- Right wing panel of a 2.6 m model sailplane; it must be light.
- Datum: x aft from the spinner's tip, y out from the centreline, z up from the ground.
- Root rib, y 63: leading edge x 310, chord 175, thickness 22.
- Winglet, y 1,243: leading edge x 361, chord 79, thickness 8. Its tongue, 30 long, 3.5 thick and 14 deep in the panel, lies at x 397, z 190 to 193.
- Main spar: 10 mm tube at x 355, from z 113 at the root to z 143 at y 597. A 6 mm tube continues to y 1,006.
- Joiner: 10 mm tube at x 367, z 119, ending in a block on the spar at y 156 to 176.
- Rear rod's socket: 7 mm wide, 14 deep, at x 440, z 112.
- Wing latch, glued in: a strip 12 wide and 1.6 thick at x 390, z 110, from the root to a 20 mm square pad at y 82 to 102. It springs up to let go of the fuselage.
- Flap hinge: x 443, y 114 to x 432, y 545. Aileron hinge: x 428, y 675 to x 420, y 1,140. Hinge tape 19 wide.
- One 22.8 x 12.2 mm servo per surface; leads reach the root at x 414.
- Net lift 20 N at y 550.
- 6,000 a year, outdoors.

The spars carry the bending out to y = 1,006, so up to there the panel only has to hold the wing's shape and pass on the lift. I mould it in foam of 150 kg/m³. Solid, it would weigh about 300 g, so it is cored from below.

The cells leave a 3.2 mm upper skin and 5 mm ribs. Behind the spar the foam stays full round each servo. Cells, spar channels, servo pockets and the lead groove all open downward, so one core forms them. All have draft but the servo pockets' rear walls, which lean about 1° the wrong way: 0.2 mm over their depth, and the foam gives that much as it leaves the core. A separate cover, seated 3.3 mm deep, closes the cells from y = 180 to 1,106.

Two holes run across the mould's opening direction and are drilled from the root: 10.5 mm wide and 95 deep for the joiner, 7 mm and 15 deep for the rear socket.

The panel rises at 3° to y = 600 and at 4.5° beyond. Trailing edges are 2.8 mm thick so that the beads fill them. Shallow recesses on top take the hinge tape.

The part in build123d (millimetres):

```python
"""Right wing."""

import math
from bisect import bisect
from collections import namedtuple
from functools import cache
from build123d import *

X, Y, Z = Vector(1, 0, 0), Vector(0, 1, 0), Vector(0, 0, 1)
LOW = (Align.CENTER, Align.CENTER, Align.MIN)
Airfoil = namedtuple("Airfoil", "rows camber slope up span")  # rows: station, leading edge's x, chord, thickness, leading edge's height
EDGE = 2.8  # trailing edges; thick enough for the beads to fill
SEAT_Y, ROOT_Y, BREAK_Y, TIP_Y = 55, 63, 600, 1243
ROOT_Z, INNER_DIHEDRAL, OUTER_DIHEDRAL, INCIDENCE = 114, 3, 4.5, 2.5


def wing_height(y):
    return ROOT_Z + (min(y, BREAK_Y) - SEAT_Y) * math.tan(math.radians(INNER_DIHEDRAL)) + max(y - BREAK_Y, 0) * math.tan(math.radians(OUTER_DIHEDRAL))


WING = Airfoil([(*row, wing_height(row[0])) for row in [(SEAT_Y, 310, 175, 22), (BREAK_Y, 308, 153, 18), (900, 320, 131, 15), (1140, 344, 99, 11), (TIP_Y, 361, 79, 8)]],
               0.025, math.tan(math.radians(INCIDENCE)), Z, Y)
SPAR_X, SPAR_D, SPAR_WALL, SPAR_START, SPAR_L = 355, 10, 1, 58, 540
OUTER_SPAR_D, OUTER_SPAR_L, SPAR_LAP, LAP_PLAY = 6, 500, 90, 0.03  # it lies cocked in the main spar's bore, which gives the outer dihedral
COVER_T = 3.3
COVER_END = 1106
COVER_CHORD = (0.045, 0.715)
CELL_CHORD, CELL_WALL, CELL_RIB, MID_RIB_Y = (0.075, 0.68), 3.2, 5, 440  # in foam of 150 kg/m3 a solid wing would be too heavy, so it has cells
JOINER_X = 367
JOINER_D = 10
REAR_X = 440
REAR_Z = 112
REAR_SOCKET = (7, 14)
BLOCK_Y, BLOCK_L, BLOCK_H = 156, 20, 14.4
LATCH_X = 390
LATCH_Z = 110
LATCH_W = 12
LATCH_T = 1.6
LATCH_ROOT = 82
LATCH_PAD = (20, 20)
LEAD_X = 414
LEAD_Z = 112.5
WING_GROOVE = 9
TENON_X, TENON = 397, (30, 14, 3.5)  # winglet's tongue
HINGE_GAP = 0.6
WING_SINK = 0.5
STRIP_W, STRIP_T = 19, 0.15  # the mould can't fill a thin foam web, so each hinge is glass-filament tape, which the horn's plate pins down
HORN_EYE = (5.8, 18)
LINK = 45
WIRE_BEND = 2
WIRE_RISE = 1
WIRE_STEP = WIRE_RISE + WIRE_BEND  # from the middle of the servo's arm to each leg of the Z-bend
SERVO_L, SERVO_W, SERVO_UP, SERVO_DOWN, SERVO_END = 22.8, 12.2, 6.8, 15.9, 6.1  # 9 g micro servo
SERVO_EARS = 32.3
SERVO_COLLAR_H = 4
SPLINE_H = 3
ARM_R = 13.5
ARM_T = 1.5
SERVO_TILT = 6
LEAD_ROOM = 19
ARM_Z = SERVO_UP + SERVO_COLLAR_H + SPLINE_H + 1.2 - ARM_T / 2


def station(foil, s):
    """Leading edge, chord, thickness and height of a flying surface at a station."""
    k = min(max(bisect([row[0] for row in foil.rows], s) - 1, 0), len(foil.rows) - 2)
    a, b = foil.rows[k:k + 2]
    return [p + (q - p) * (s - a[0]) / (b[0] - a[0]) for p, q in zip(a[1:], b[1:])]


def profile(foil, f, chord, thick, side, edge=EDGE):
    """Height of the top (1), underside (-1) or mean line (0) at a fraction f of the chord: NACA four-digit thickness."""
    half = 5 * (thick - 0.3 * edge) * (0.2969 * math.sqrt(f) - 0.126 * f - 0.3516 * f ** 2 + 0.2843 * f ** 3 - 0.1036 * f ** 4) + f * edge / 2
    return chord * f * (4 * foil.camber * (1 - f) - foil.slope) + side * half


def skin(foil, x, s, side=0):
    """The point at x and station s on the top (1), underside (-1) or mean line (0)."""
    nose, chord, thick, high = station(foil, s)
    return X * x + foil.span * s + foil.up * (high + profile(foil, (x - nose) / chord, chord, thick, side))


def rib(foil, nose, up, chord, thick, aft=X, edge=EDGE):
    """One section, from the trailing edge round the nose and back."""
    points = [nose + aft * (chord * (k / 10) ** 2) + up * profile(foil, (k / 10) ** 2, chord, thick, math.copysign(1, k), edge) for k in range(-10, 11)]
    return Wire([Edge.make_spline(points, parameters=list(range(21))), Edge.make_line(points[-1], points[0])])


def ribs_of(foil, first=None):
    """Nose, up, chord and thickness of each section, from a first station on."""
    stations = [row[0] for row in foil.rows] if first is None else [first] + [row[0] for row in foil.rows if row[0] > first]
    return [(X * nose + foil.span * s + foil.up * high, foil.up, chord, thick) for s in stations for nose, chord, thick, high in [station(foil, s)]]


def panel(foil, first=None):
    return Solid.make_loft([rib(foil, *row) for row in ribs_of(foil, first)], ruled=True)


def pocket(at, outline, deep, flare):
    """A hollow whose floor lies on the plane and whose walls open by flare."""
    with BuildPart() as hollow:
        with BuildSketch(at):
            Polygon(*outline, align=None)
        extrude(amount=deep, taper=-flare)
    return hollow.part


def oblong(long, wide):
    return [(-long / 2, -wide / 2), (long / 2, -wide / 2), (long / 2, wide / 2), (-long / 2, wide / 2)]


def channel(points, wide, out, deep=18):
    """A groove whose round bottom is centred on the points; it opens toward out, with draft."""
    lean, wires = X * deep * math.tan(math.radians(1)), []
    for p in points:
        a, b = p - X * wide / 2, p + X * wide / 2
        corners = [b, b + out * deep + lean, a + out * deep - lean, a]
        wires.append(Wire([Edge.make_three_point_arc(a, p - out * wide / 2, b), *(Edge.make_line(u, v) for u, v in zip(corners, corners[1:]))]))
    return Solid.make_loft(wires, ruled=True)


def between(*outlines):
    """A solid with flat sides from one outline to the next."""
    return Solid.make_loft([Wire.make_polygon(points) for points in outlines], ruled=True)


def along(a, b):
    """The place of a rod that runs from a toward b."""
    way = (b - a).normalized()
    return Plane(a, X - way * way.X, way)


def spot(at, x=0, y=0, z=0):
    return at.origin + at.x_dir * x + at.y_dir * y + at.z_dir * z


def moved(at, x=0, y=0, z=0):
    return Plane(spot(at, x, y, z), at.x_dir, at.z_dir)


Control = namedtuple("Control", "at length ends bevel strip")  # at: y along the hinge, x aft along the top face; ends: y, thickness, and x, y of the trailing corner
Linkage = namedtuple("Linkage", "horn servo arm rod clevis out")


def control(foil, start, end, bevel, sink, corners=None, strip=(1, 1)):
    """A control surface whose hinge runs along the top from start to end (x, station)."""
    a, b = (skin(foil, x, s, 1) - foil.up * sink for x, s in (start, end))
    trailing = lambda s: skin(foil, sum(station(foil, s)[:2]), s, 1)
    line = (b - a).normalized()
    normal = (trailing((start[1] + end[1]) / 2) - a).cross(line).normalized()
    at, length = Plane(a, line.cross(normal), normal), (b - a).length
    ends = []
    for k, (x, s) in enumerate((start, end)):
        corner = trailing(corners[k] if corners else s) - a
        ends.append((k * length, (skin(foil, x, s, 1) - skin(foil, x, s, -1)).length - sink, corner.dot(at.x_dir), corner.dot(line) if corners else k * length))
    return Control(at, length, ends, bevel, (strip[0], round(length - sum(strip))))


def flat_linkage(surface, place, depth, lean, way):
    """A servo that lies depth under the top face with its shaft along the hinge; its arm hangs lean degrees aft."""
    horn = moved(surface.at, y=place)
    drop = depth + ARM_R * math.cos(math.radians(lean))
    eye = spot(horn, HORN_EYE[0], 0, -HORN_EYE[1])
    corner = spot(horn, HORN_EYE[0] - math.sqrt(LINK ** 2 - (drop - HORN_EYE[1]) ** 2), 0, -drop)
    shaft, hang = horn.y_dir * way, (-horn.z_dir).rotate(Axis((0, 0, 0), horn.y_dir), -lean)
    hole = corner - shaft * WIRE_STEP
    origin, tilt = hole - hang * ARM_R - shaft * ARM_Z, Axis((0, 0, 0), horn.y_dir)
    return Linkage(horn, Plane(origin, horn.x_dir.rotate(tilt, -SERVO_TILT), shaft), Plane(origin, hang, shaft), Plane(hole, eye - corner, shaft),
                   Plane(eye, eye - corner, shaft), (-horn.z_dir).rotate(tilt, -SERVO_TILT))


FLAP = control(WING, (443, 114), (432, 545), 20, WING_SINK)
AILERON = control(WING, (428, 675), (420, 1140), 10, WING_SINK)
FLAP_LINKS = {way: flat_linkage(FLAP, 146, 13.5, 25, way) for way in (1, -1)}  # both flap servos face to the right, so that one pulse lowers both flaps
AILERON_LINK = flat_linkage(AILERON, 170, 12.5, 0, 1)


def hinge_room(surface):
    """What the fixed panel lacks behind the hinge: bevelled in front, and wider underneath."""
    slope = math.tan(math.radians(surface.bevel))
    return between(*([spot(surface.at, x, y, z) for x, y in ((z * slope - HINGE_GAP / 2, -ends), (70, -ends), (70, surface.length + ends), (z * slope - HINGE_GAP / 2, surface.length + ends))]
                     for z, ends in ((2, 0.8), (-18, 3.8))))


def strip_place(surface):
    return moved(surface.at, 0, surface.strip[0] + surface.strip[1] / 2, -STRIP_T)


def strip_recess(surface):
    return pocket(strip_place(surface), oblong(STRIP_W + 0.2, surface.strip[1] + 0.4), 2, 20)


def servo_pocket(link):
    """Room for the case, its ears, the arm's swing and the lead."""
    floor = Plane(link.servo.origin - link.out * SERVO_W / 2, link.servo.x_dir, link.out)
    near, far, ear = SERVO_END + 0.3, SERVO_END - SERVO_L - 0.3, (SERVO_EARS - SERVO_L) / 2
    low, top, swing = -SERVO_DOWN - 0.3, SERVO_UP + SERVO_COLLAR_H, 11
    outline = [(far, low), (LEAD_ROOM, low), (LEAD_ROOM, low + 8), (near, low + 8), (near, -0.5), (near + ear, -0.5), (near + ear, 3), (near, 3), (near, top), (swing, top), (swing, top + 6),
               (-swing, top + 6), (-swing, SERVO_UP + 0.3), (far, SERVO_UP + 0.3), (far, 3), (far - ear, 3), (far - ear, -0.5), (far, -0.5)]
    way = round(floor.y_dir.dot(link.servo.z_dir))
    return pocket(floor, [(x, way * z) for x, z in outline], 19, 5.5)


def lead_exit(link):
    """Where a servo's lead has turned into its groove."""
    return spot(link.servo, LEAD_ROOM - 2.5, 0, -SERVO_DOWN + 1)


def spar_point(y):
    """The main spar's axis: it lies on its cover."""
    a, b = (skin(WING, SPAR_X, s, -1) + Z * (COVER_T + SPAR_D / 2) for s in (ROOT_Y, BREAK_Y))
    return a + (b - a) * ((y - ROOT_Y) / (BREAK_Y - ROOT_Y))


JOINER_Z = round(spar_point(BLOCK_Y + BLOCK_L / 2).Z, 1)
SPAR_AT = along(spar_point(SPAR_START), spar_point(BREAK_Y))
COCK = SPAR_D / 2 - SPAR_WALL - OUTER_SPAR_D / 2 - LAP_PLAY  # under lift the outer spar bears on the bore's floor inside, and on its roof at the mouth
OUTER_SPAR_AT = along(spot(SPAR_AT, 0, COCK, SPAR_L - SPAR_LAP), spot(SPAR_AT, 0, -COCK, SPAR_L))
OUTER_SPAR_END = spot(OUTER_SPAR_AT, z=OUTER_SPAR_L)
COVER_Y = (BLOCK_Y + BLOCK_L + 4, COVER_END)
TENON_Z = round(skin(WING, TENON_X, TIP_Y, -1).Z, 1) + 0.3
WING_LEAD_WAY = [lead_exit(AILERON_LINK) + Z * 2, *(skin(WING, x, y, -1) + Z * 5 for x, y in ((407, BREAK_Y), (LEAD_X, 290))), Vector(LEAD_X, ROOT_Y - 1, LEAD_Z)]


def chord_x(y, f):
    nose, chord, *_ = station(WING, y)
    return nose + f * chord


def wing_room(sections, side, lift):
    """A hollow that opens downward with draft; its roof lies lift over the top (1) or the underside (-1). sections: y, and x of both walls."""
    draft, wires = math.tan(math.radians(1.5)), []
    for k, (y, fore, aft) in enumerate(sections):
        roof = [skin(WING, fore + (aft - fore) * (n / 8) ** 1.5, y, side) + Z * lift for n in range(9)]
        corners = [roof[-1], roof[-1] + Vector(24 * draft, 0, -24), roof[0] + Vector(-24 * draft, 0, -24), roof[0]]
        way = (k == len(sections) - 1) - (k == 0)
        roof, corners = ([p + Y * way * draft * (roof[4].Z - p.Z) for p in points] for points in (roof, corners))
        wires.append(Wire([Edge.make_spline(roof, parameters=list(range(9))), *(Edge.make_line(a, b) for a, b in zip(corners, corners[1:]))]))
    return Solid.make_loft(wires, ruled=True)


def cover_seat(inset=0):
    stations = [COVER_Y[0] + inset, *(row[0] for row in WING.rows if COVER_Y[0] < row[0] < COVER_Y[1]), COVER_Y[1] - inset]
    return wing_room([(y, chord_x(y, COVER_CHORD[0]) + inset, chord_x(y, COVER_CHORD[1]) - inset) for y in stations], -1, COVER_T)


def wing_cells(way):
    """Bays from rib to rib; the spars' bed parts them, and the bay behind it stays full round a servo."""
    servos, spar_end = [round(link.servo.origin.Y) for link in (FLAP_LINKS[way], AILERON_LINK)], round(OUTER_SPAR_END.Y) + 1
    ribs = sorted([COVER_Y[0] + 1, MID_RIB_Y, BREAK_Y + 1, WING.rows[2][0], spar_end, COVER_Y[1] - 1, *(y + side * 22 for y in servos for side in (-1, 1))])
    for start, end in zip(ribs, ribs[1:]):
        half = (SPAR_D if start < BREAK_Y else OUTER_SPAR_D) / 2 + CELL_WALL + 0.6
        bed, ends = [SPAR_X - half, SPAR_X + half] * (start < spar_end), []
        for y in (start + CELL_RIB / 2, end - CELL_RIB / 2):
            walls = [chord_x(y, CELL_CHORD[0]), *bed, chord_x(y, CELL_CHORD[1])]
            ends.append([(y, fore, aft) for fore, aft in zip(walls[::2], walls[1::2])])
        bays = list(zip(*ends))
        for sections in bays[:-1] if any(start < y < end for y in servos) else bays:
            yield wing_room(sections, 1, -CELL_WALL)


@cache
def wing_hollows(way):
    """What the mould of the right wing (1), or of the left one before it is mirrored (-1), forms from below, and from above."""
    latch = Plane((LATCH_X, 0, LATCH_Z + LATCH_T), X, -Z)
    return ([hinge_room(FLAP), hinge_room(AILERON), servo_pocket(FLAP_LINKS[way]), servo_pocket(AILERON_LINK), cover_seat(), *wing_cells(way),
             channel([spar_point(ROOT_Y - 1), spot(SPAR_AT, z=SPAR_L + 1)], SPAR_D + 0.1, -Z),
             channel([spot(OUTER_SPAR_AT, z=z) for z in (SPAR_LAP - 2, OUTER_SPAR_L + 1)], OUTER_SPAR_D + 0.2, -Z),
             channel(WING_LEAD_WAY, WING_GROOVE, -Z),
             pocket(Plane(((JOINER_X + SPAR_X) / 2, BLOCK_Y + BLOCK_L / 2, JOINER_Z + BLOCK_H / 2), X, -Z), oblong(JOINER_X - SPAR_X + BLOCK_H + 0.2, BLOCK_L + 0.1), 20, 1),
             pocket(moved(latch, y=-LATCH_ROOT - LATCH_PAD[1] / 2), oblong(LATCH_PAD[0] + 0.4, LATCH_PAD[1] + 0.4), 12, 2),
             pocket(moved(latch, y=-(ROOT_Y + LATCH_ROOT - 1) / 2, z=-2.4), oblong(LATCH_W + 3, LATCH_ROOT - ROOT_Y + 1), 15, 2),
             pocket(Plane((TENON_X, TIP_Y, TENON_Z + TENON[2]), X, -Z), oblong(TENON[0] + 0.2, 2 * TENON[1] + 0.4), 9, 2)],
            [strip_recess(FLAP), strip_recess(AILERON)])


WING_BORES = [((JOINER_X, ROOT_Y, JOINER_Z), JOINER_D + 0.5, BLOCK_Y - ROOT_Y + 2), ((REAR_X, ROOT_Y, REAR_Z), REAR_SOCKET[0], REAR_SOCKET[1] + 1)]  # mouth, diameter, depth


def carved(body, hollows, bores=(), way=Y):
    """A foam panel: its outer body, less its moulded hollows and its bores."""
    with BuildPart() as foam:
        add(body)
        for hollow in hollows[0] + hollows[1]:
            add(hollow, mode=Mode.SUBTRACT)
        for mouth, d, deep in bores:
            with Locations(Plane(Vector(mouth) - way, X, way).location):
                Cylinder(d / 2, deep + 1, align=LOW, mode=Mode.SUBTRACT)
    return foam.part


@cache
def wing(way):
    return carved(panel(WING, ROOT_Y), wing_hollows(way), WING_BORES)


result = wing(1)
```
